When this quadcopter lands on its back, something has to meet the ground before the video antenna does. That is the job of the fin on the right of the canopy.

Datum: the middle of the four motors, at the frame's underside, with the nose to -x and right to +y, in mm. The seat is a flat roof through (8.5, 5.5, height 23). It falls 0.11 per mm rearward and 0.36 per mm outward, and the roof is 1.1 thick. Two slots, 3.5 x 1.3, lie at x = 13.6 and 20.6, y = 6.9. The antenna's ridge peaks at (23.8, 0, height 28.8). Stay below height 45, so that the craft fits its case.

A fall can put 20 N on the tip. The fin may fold, but it must spring back. It is pushed in from above by hand, without tools. Make 10,000 a year.

The fin may fold but not break, which points to TPU. Injection moulding forms the blade, foot and tabs together.

The blade leans outward by 29 degrees and is about 15 mm long. Its tip stands at 35.7 mm, nearly 7 mm above the antenna's ridge and well below the 45 mm limit. It thins from about 1.4 mm at the roof to 0.9 mm at the tip, so it bends progressively. The inner face is flat, and the outer edges are bevelled.

A thicker foot spreads the blade's load over the sloping roof and runs out rearward in a spur, where the mould is gated. Its underside is cut to the seat's two slopes, so it lies flat.

Two tabs of 3.4 x 1.2 mm fill the slots. Below the 1.1 mm roof each widens to 4.1 mm in a barb. The soft material squeezes through the 3.5 mm slot and opens again behind it.

The model, in CadQuery:

```python
"""Right fin."""

import math
import cadquery as cq

WALL = 1.1
FIN_SEAT = (8.5, 5.5, 23, 0.11, 0.36)  # a point of the flat shoulder under the fins, and its fall along x and y


def seat_z(x, y):
    x0, y0, z0, along, outward = FIN_SEAT
    return z0 - along * (x - x0) - outward * (y - y0)


FIN_LEAN, FIN_ROOT_Y, FIN_ROOT_Z = 29, 7, 23
FIN = [(-4, 5.4, 22.4, 1.5), (13.7, 18.7, 25.8, 0.95), (14.3, 19.8, 25.4, 0.9)]  # along the span: leading edge, trailing edge, thickness
FIN_FOOT = [(8.4, 7.7, 0.9), (10, 9.1, 1.3), (15, 9.6, 2), (23.4, 9.3, 2.2), (25.2, 7.9, 1.7), (28.5, 7.1, 1.2)]  # x, outer edge, height over the seat
TAB_X, TAB_Y, TAB_L, TAB_T, TAB_BARB = (13.6, 20.6), 6.9, 3.4, 1.2, 0.35


def outline(points):
    """A closed wire through (x, y, z)."""
    return cq.Wire.makePolygon([cq.Vector(*p) for p in points], close=True)


def both_flanks(half):
    """A tab's side view (x from its middle, z) from its rear half."""
    return [*[(-x, z) for x, z in half], *reversed(half)]


def lean(height, angle):
    return height * math.tan(math.radians(angle))


FIN_PLANE = cq.Plane(
    origin=(0, FIN_ROOT_Y, FIN_ROOT_Z),
    xDir=(1, 0, 0),
    normal=(0, -math.cos(math.radians(FIN_LEAN)), math.sin(math.radians(FIN_LEAN))),
)  # y runs out along the span


# Blade: flat inside, with bevelled edges outside
def slice_at(span, front, back, thick):
    points = [(front, -0.2), (front + 1.4, 0.3 - thick), (back - 1, 0.3 - thick), (back, -0.2), (back, 0.3), (front, 0.3)]
    return outline([FIN_PLANE.toWorldCoords((x, span, z)).toTuple() for x, z in points])


blade = cq.Workplane(obj=cq.Solid.makeLoft([slice_at(*row) for row in FIN], True))


# Foot, running out in a spur
def foot(x, outer, high):
    z = seat_z(x, TAB_Y)

    def inner(up):
        return FIN_ROOT_Y + lean(z + up - FIN_ROOT_Z, FIN_LEAN) - 0.2

    crest = min(1, (outer - inner(high)) / 2)
    points = [
        (inner(-1.5), z - 1.5),
        (outer, z - 1.5),
        (outer, seat_z(x, outer) + 0.5),
        (inner(high) + crest, z + high - 0.7 * crest),
        (inner(high), z + high),
    ]
    return outline([(x, *p) for p in points])


fin = blade.union(cq.Workplane(obj=cq.Solid.makeLoft([foot(*row) for row in FIN_FOOT], True)))

# Only what stands above the seat stays
above_seat = (
    cq.Workplane(cq.Plane(origin=FIN_SEAT[:3], normal=(*FIN_SEAT[3:], 1)))
    .rect(120, 120)
    .extrude(60)
)
fin = fin.intersect(above_seat, clean=True)

# Barbed tabs that snap under the canopy's roof
for x in TAB_X:
    half = TAB_L / 2
    edge = [(half, 0.4), (half, -WALL - 0.15), (half + TAB_BARB, -WALL - 0.2), (half - 0.4, -WALL - 1.4)]
    sides = [
        outline([(x + dx, y, seat_z(x + dx, y) + dz) for dx, dz in both_flanks(edge)])
        for y in (TAB_Y - TAB_T / 2, TAB_Y + TAB_T / 2)
    ]
    fin = fin.union(cq.Workplane(obj=cq.Solid.makeLoft(sides)))

result = fin
```
